Large gear on the hollow input of a robot's waist reducer.

- Driven by a hardened pinion: 21 teeth, module 2, 20° pressure angle, face 20 mm, teeth cut 0.1 mm thin. Its teeth run from 4 mm below the end face of the reducer's input to 16 mm above. The axes are 99 mm apart, held within 0.06 mm.
- Bolts to the end of the reducer's input: 80 mm outside, 58 mm bore, six M5 threads on a 69 mm circle.
- A fixed cable tube of 55 mm passes through the middle.
- Room: 174 mm across. From the input's end face there are 24 mm to the roof, screw heads included.
- Peak torque 45 N m, up to about 880 rpm, both ways, in grease.
- The works hardens gears but can't grind their teeth afterwards.
- 300 a year.

Centres of 99 mm and a pinion of 21 teeth leave 78 teeth for this gear. It is 160 mm over the tips, 7 mm clear of the room's wall.

It runs against a hardened pinion, so it is 16MnCr5, turned, hobbed and case-hardened. The tooth force is 45 / 0.078 = 580 N, which bends an 18 mm wide tooth with less than 40 MPa; wear matters more than strength. The flanks stay as hardened, so the teeth are cut 0.1 mm thin. With the pinion's share this gives 0.20 mm of backlash for distortion and centre error.

A recess, 80 mm across and 3 mm deep, centres the gear on the input. Hardening can move a bore of this size by more than the 0.03 mm that H7 allows, so the recess and its floor are turned to size afterwards, with the gear held true by its teeth. Six M5 screws clamp it through the remaining 15 mm and carry the torque by friction. Their heads end 20 mm above the input's face, 4 mm under the roof. The 58 mm bore clears the cable tube by 1.5 mm all round.

The part in FreeCAD (millimetres):

```python
"""Centre gear. Its underside is z = 0; the end face of the reducer's input bears on the recess's floor, at z = 3."""

import math
import FreeCAD as App
import Part
from FreeCAD import Vector

UP = Vector(0, 0, 1)
CLEARANCE = {3: 3.4, 4: 4.5, 5: 5.5, 6: 6.6, 8: 9, 10: 11, 12: 13.5, 16: 17.5}
LEAD = 0.5


def polar(r, angle, z=0):
    return Vector(r * math.cos(math.radians(angle)), r * math.sin(math.radians(angle)), z)


def ring(pcd, count, z, start=0):
    return [polar(pcd / 2, start + 360 * k / count, z) for k in range(count)]


J1_HUB = 80
J1_BORE = 58
GEAR_MODULE = 2
GEAR_TEETH = 78
GEAR_TIP = GEAR_MODULE * (GEAR_TEETH + 2)
CENTRE_GEAR_T = 18
GEAR_RECESS = 3
SCREW_M = 5
SCREW_PCD = 69


def turn(points):
    """Revolves (radius, z) points about the z axis."""
    corners = [Vector(r, 0, z) for r, z in points]
    return Part.Face(Part.makePolygon(corners + corners[:1])).revolve(Vector(0, 0, 0), UP, 360)


def teeth(m, count, thinner=0.05):
    """Involute teeth of 20 degrees, one of them on +x. They are cut thinner by so many modules, for backlash."""
    pressure = math.radians(20)
    pitch = m * count / 2
    base, root, tip = pitch * math.cos(pressure), pitch - 1.25 * m, pitch + m

    def half(r):
        a = math.acos(min(base / r, 1))
        return math.degrees((math.pi / 2 - thinner) * m / (2 * pitch) + math.tan(pressure) - pressure - math.tan(a) + a)

    low = max(base, root + 0.3 * m)
    flank = [(r, half(r)) for r in (low, (low + tip) / 2, tip)]
    foot = (root, min(half(low) + math.degrees(0.25 * m / root), 170 / count))
    edges = []
    for k in range(count):
        mid, step = 360 * k / count, 360 / count
        rise, fall = [[polar(r, mid + way * a) for r, a in (foot, *flank)] for way in (-1, 1)]
        edges += [
            Part.makeLine(rise[0], rise[1]),
            Part.Arc(rise[1], rise[2], rise[3]).toShape(),
            Part.Arc(rise[3], polar(tip, mid), fall[3]).toShape(),
            Part.Arc(fall[3], fall[2], fall[1]).toShape(),
            Part.makeLine(fall[1], fall[0]),
            Part.makeLine(fall[0], polar(root, mid + step - foot[1])),
        ]
    return Part.Face(Part.Wire(edges))


C = LEAD
r, hub, bore, t = GEAR_TIP / 2, J1_HUB / 2, J1_BORE / 2, CENTRE_GEAR_T

# The chamfers run on past the tips, which the teeth themselves bound
CENTRE_GEAR_BLANK = [(hub + C, 0), (r - C, 0), (r + C, 2 * C), (r + C, t - 2 * C), (r - C, t),
                     (bore, t), (bore, GEAR_RECESS), (hub, GEAR_RECESS), (hub, C)]

# Half a tooth round, the blank's seam lies in a gap
blank = turn(CENTRE_GEAR_BLANK).rotated(Vector(0, 0, 0), UP, 180 / GEAR_TEETH)

# The flanks are hobbed with backlash and run as hardened, where a gear shop would grind them
part = blank.common(teeth(GEAR_MODULE, GEAR_TEETH).extrude(UP * CENTRE_GEAR_T))

holes = [Part.makeCylinder(CLEARANCE[SCREW_M] / 2, CENTRE_GEAR_T, place) for place in ring(SCREW_PCD, 6, 0)]
result = part.cut(holes)
Part.show(result)
```
